A bought filter-regulator with lubricator has to hang beside the top of an air cylinder, by its threaded neck.

Datum: the regulator's vertical axis and the shoulder under its neck.
- Neck: M26 x 1.5, 11.5 mm long above the shoulder. Its ring nut is 7.5 mm thick and should have its full thread.
- Cylinder cap: a flat vertical side, 29 mm from the axis, ending 16.7 mm above the shoulder.
- Two M6 tapped holes in that side, at -4 and +16 mm along it from the axis, 10.5 mm above the shoulder.
- The unit weighs under 0.5 kg. A hose may pull down with 50 N, up to 85 mm to one side of the axis.
- Damp plant room or outdoors.
- 800 a year.

A flat neck seat and a vertical face at right angles make an angle bracket: S235 sheet, laser cut, bent once, drilled for its two screws and zinc plated.

The hose pull sets the thickness, because it twists the tongue. At 2.66 mm, where the tongue is 42 mm wide, the twist gives 3 × 50 × 85/(42 × 2.66²) = 43 N/mm² of shear. With about 24 N/mm² of bending at the root, the combined stress is below 80. Sheet of 1.5 mm would reach the steel's yield. The neck would accept up to 4 mm, so the ring nut keeps its full thread.

The back is 46 mm wide and 16.5 mm high, just below the cap's top edge. Its 6.6 mm holes follow the tapped ones, off centre. They end only 2 mm from the bend, which would pull laser-cut holes out of round, so they are drilled after bending. The tongue narrows to a rounded nose of 17 mm radius round a 26.6 mm eye, which slips over the neck. The inside bend radius is 2.5 mm, close to one thickness, so the sheet does not crack.

CAD program (FreeCAD, mm):

```python
"""Bracket. Its back lies on y = 0 and its tongue on z = 0."""

import math

import FreeCAD as App
import Part
from FreeCAD import Vector

CAP_W = 94
UNIT_Y = -76
UNIT_NECK_D = 26
BRACKET_EYE = UNIT_NECK_D + 0.6
BRACKET_T, BRACKET_W, BRACKET_H, BRACKET_ROOT, BRACKET_NOSE, BRACKET_R, BRACKET_CORNER = 2.66, 46, 16.5, 10, 17, 2.5, 3
BRACKET_REACH = -UNIT_Y - CAP_W / 2
BRACKET_SCREWS, BRACKET_SCREW_Z, BRACKET_HOLE = (-4, 16), 10.5, 6.6  # from the regulator's axis and shoulder

t, r, half = BRACKET_T, BRACKET_R, BRACKET_W / 2

# Angle section, with both bends about the same centre
bend = r + t
c = math.sqrt(0.5)
outer = Part.Arc(Vector(-half, -bend, 0), Vector(-half, -bend + bend * c, bend - bend * c), Vector(-half, 0, bend))
inner = Part.Arc(Vector(-half, -t, bend), Vector(-half, -bend + r * c, bend - r * c), Vector(-half, -bend, t))
upright = Part.makePolygon([
    Vector(-half, 0, bend),
    Vector(-half, 0, BRACKET_H),
    Vector(-half, -t, BRACKET_H),
    Vector(-half, -t, bend),
])
tongue = Part.makePolygon([
    Vector(-half, -bend, t),
    Vector(-half, -60, t),
    Vector(-half, -60, 0),
    Vector(-half, -bend, 0),
])
angle = Part.Wire([outer.toShape()] + upright.Edges + [inner.toShape()] + tongue.Edges)
bracket = Part.Face(angle).extrude(Vector(2 * half, 0, 0))

# Upper corners of the upright
corners = [
    e for e in bracket.Edges
    if abs(e.CenterOfMass.z - BRACKET_H) < 1e-4 and abs(abs(e.CenterOfMass.x) - half) < 1e-4
]
bracket = bracket.makeFillet(BRACKET_CORNER, corners)

# Outline from above, with a round nose
sides = Part.makePolygon([
    Vector(BRACKET_NOSE, -BRACKET_REACH, 0),
    Vector(half, -BRACKET_ROOT, 0),
    Vector(half, 0, 0),
    Vector(-half, 0, 0),
    Vector(-half, -BRACKET_ROOT, 0),
    Vector(-BRACKET_NOSE, -BRACKET_REACH, 0),
])
nose = Part.Arc(
    Vector(-BRACKET_NOSE, -BRACKET_REACH, 0),
    Vector(0, -BRACKET_REACH - BRACKET_NOSE, 0),
    Vector(BRACKET_NOSE, -BRACKET_REACH, 0),
)
outline = Part.Face(Part.Wire(sides.Edges + [nose.toShape()]))
bracket = bracket.common(outline.extrude(Vector(0, 0, BRACKET_H)))

# Eye and screw holes
holes = [Part.makeCylinder(BRACKET_EYE / 2, BRACKET_H, Vector(0, -BRACKET_REACH, 0))]
for x in BRACKET_SCREWS:
    holes.append(Part.makeCylinder(BRACKET_HOLE / 2, t, Vector(x, -t, BRACKET_SCREW_Z), Vector(0, 1, 0)))
bracket = bracket.cut(holes).removeSplitter()

result = bracket
Part.show(result)
```
